The folding arms of a small quadcopter need a click at both ends of travel. Your part makes it: a ring that cannot turn, pressed by a spring onto the floor of a cup in the turning arm.

Datum is the hinge axis and the cup's floor, up positive. The cup is 9.2 mm across; its floor is 1.6 mm thick and may be notched to suit your part, each notch 4 degrees beyond the arm's stop. A fixed journal, 5.2 mm across, rises through the floor to 0.0 mm. From 0.2 mm up there is a fixed sleeve, 9.0 mm outside and 6.6 mm inside, with two opposite slots 2.4 mm wide, round a 4.0 mm post.

The spring is 6.2 mm across. Its lower end rests 1.86 mm above the floor and presses with 21 N, plus 9 N for each further millimetre.

The arm must stay home against 0.016 N m from its motor, yet fold by hand below 0.2 N m. 240,000 a year.

The ring has to slide, click and never turn. A body 6.3 mm across and 1.64 mm thick runs inside the sleeve round the post. Two tabs, 2.2 mm wide and 8.9 mm across both, pass through the slots and hold it against turning.

Each tab carries a V-shaped lobe below, 0.7 mm high with 35 degree flanks. The tab's sides trim the flanks' top 0.07 mm, which never touches the arm. Because the notches lie 4 degrees too far, the lobes rest on their ramps, 0.22 mm up, and keep pulling; the body's thickness then holds the spring at its 1.86 mm. With friction of 0.2, the pull home is 21 N x tan(35 - 11) x 4.45 mm = 0.04 N m, over twice the motor's reaction. Over the crest the tabs rub on the slots' walls as the ring rises, which lifts the load on the lobes from 25 N to 25 N / (1 - 0.2 x tan(35 + 11)) = 32 N. Folding then takes 32 N x tan(35 + 11) x 4.45 mm = 0.15 N m, plus some 0.02 N m of friction in the hinge.

That is 0.17 N m, below the limit of 0.2 N m. Flanks of 40 degrees would take 0.18 N m plus the hinge's friction, 0.2 N m in all, and leave no margin. The notches need the same 35 degree flanks: the arm's designer is asked to make them 0.7 mm deep, 0.4 mm wide at the bottom and 2.4 mm wide at the floor.

The lobes start at 2.8 mm radius, so they pass outside the journal as they drop. Acetal slides well under load and wears slowly. The ring is injection moulded, parted at the spring's face.

The model, in build123d:

```python
"""Detent ring. Two tabs slide in the sleeve's slots and carry the lobes.

The origin is on the hinge axis at the underside of the body, 0.22 mm above the cup's floor when the arm is home.
"""

import math
from build123d import *

GAP = 0.3  # on the diameter, between mouldings that pass each other
FIT = 0.1  # a side, round a located piece
CUP_R = 4.6
JOURNAL_D = 5.2
POST_D = 4.0
RING_D, RING_T, RING_TABS = 6.3, 1.64, (8.9, 2.2)  # detent ring, and its tabs over both and wide; the thickness holds the spring 1.86 above the floor
LOBE_H, LOBE_TIP, LOBE_RAMP = 0.7, 0.4, 35  # about 0.17 N m to fold, with all friction; the arm's notches need the same ramp
FAR = 150  # reach of cutting bodies


def tan(degrees):
    return math.tan(math.radians(degrees))


def shape(points, r=0.0, inset=0.0):
    """A flat outline through (x, y) or (x, y, corner radius), drawn in by inset."""
    corners = [Vector(p[0], p[1]) for p in points]
    radii = [p[2] if len(p) > 2 else r for p in points]
    if sum(a.cross(b).Z for a, b in zip(corners, corners[1:] + corners[:1])) < 0:
        corners, radii = corners[::-1], radii[::-1]
    edges, ends = [], []
    for before, corner, after, radius in zip(corners[-1:] + corners, corners, corners[1:] + corners[:1], radii):
        u, v = (corner - before).normalized(), (after - corner).normalized()
        turn = math.atan2(u.cross(v).Z, u.dot(v))
        inward = Vector(-u.Y - v.Y, u.X + v.X).normalized()
        corner += inward * (inset / math.cos(turn / 2))
        radius = max(radius - inset * math.copysign(1, turn), 0.3) if radius and abs(turn) > 1e-6 else 0
        reach = radius * abs(math.tan(turn / 2))
        ends.append((corner - u * reach, corner + v * reach))
        edges.append([Edge.make_tangent_arc(ends[-1][0], u, ends[-1][1])] if radius else [])
    return Face(Wire([e for arc, a, b in zip(edges, ends, ends[1:] + ends[:1]) for e in (*arc, Edge.make_line(a[1], b[0]))]))


def prism(face, z0, z1, draft=0.0, on=Plane.XY):
    """The outline at z0, extruded to z1 and narrowing by the draft."""
    solid = Solid.extrude(face.moved(Pos(0, 0, z0)), (0, 0, z1 - z0))
    if draft:
        solid = solid.draft([f for f in solid.faces() if abs(f.normal_at().Z) < 0.5], Plane((0, 0, z0), z_dir=(0, 0, z1 - z0)), draft)
    return solid.moved(on.location)


def peg(d, at, z0, z1, draft=0.0, on=Plane.XY):
    """A round boss or hole, d across at z0, that narrows toward z1."""
    plane, h = Plane((*at, z0), z_dir=(0, 0, z1 - z0)), abs(z1 - z0)
    solid = Solid.make_cone(d / 2, d / 2 - h * tan(draft), h, plane) if draft else Solid.make_cylinder(d / 2, h, plane)
    return solid.moved(on.location)


def block(x0, x1, y0, y1, z0, z1):
    return Solid.make_box(abs(x1 - x0), abs(y1 - y0), abs(z1 - z0), Plane((min(x0, x1), min(y0, y1), min(z0, z1))))


def across(points, x0=-FAR, x1=FAR):
    """A side view (y, z), drawn through from x0 to x1."""
    return prism(shape(points), x0, x1, on=Plane.YZ)


def detent_ridges(turn=0, grow=0.0):
    """A V-shaped ridge across the hinge axis, hanging below z = 0."""
    tip = LOBE_TIP / 2 + grow
    root = tip + (LOBE_H + 0.1) / tan(LOBE_RAMP)
    return across([(-tip, -LOBE_H), (tip, -LOBE_H), (root, 0.1), (-root, 0.1)], -CUP_R, CUP_R).rotate(Axis.Z, turn)


over, wide = RING_TABS
with BuildPart() as ring:
    add([block(-over, over, -wide / 2, wide / 2, 0, RING_T), detent_ridges() & block(-over, over, -wide / 2, wide / 2, -1, 1)])
    add(peg(over, (0, 0), -1, RING_T), mode=Mode.INTERSECT)
    add(peg(RING_D, (0, 0), 0, RING_T))
    add([peg(POST_D + GAP, (0, 0), 0, RING_T), peg(JOURNAL_D + 4 * FIT, (0, 0), -1, 0)], mode=Mode.SUBTRACT)

result = ring.part
```
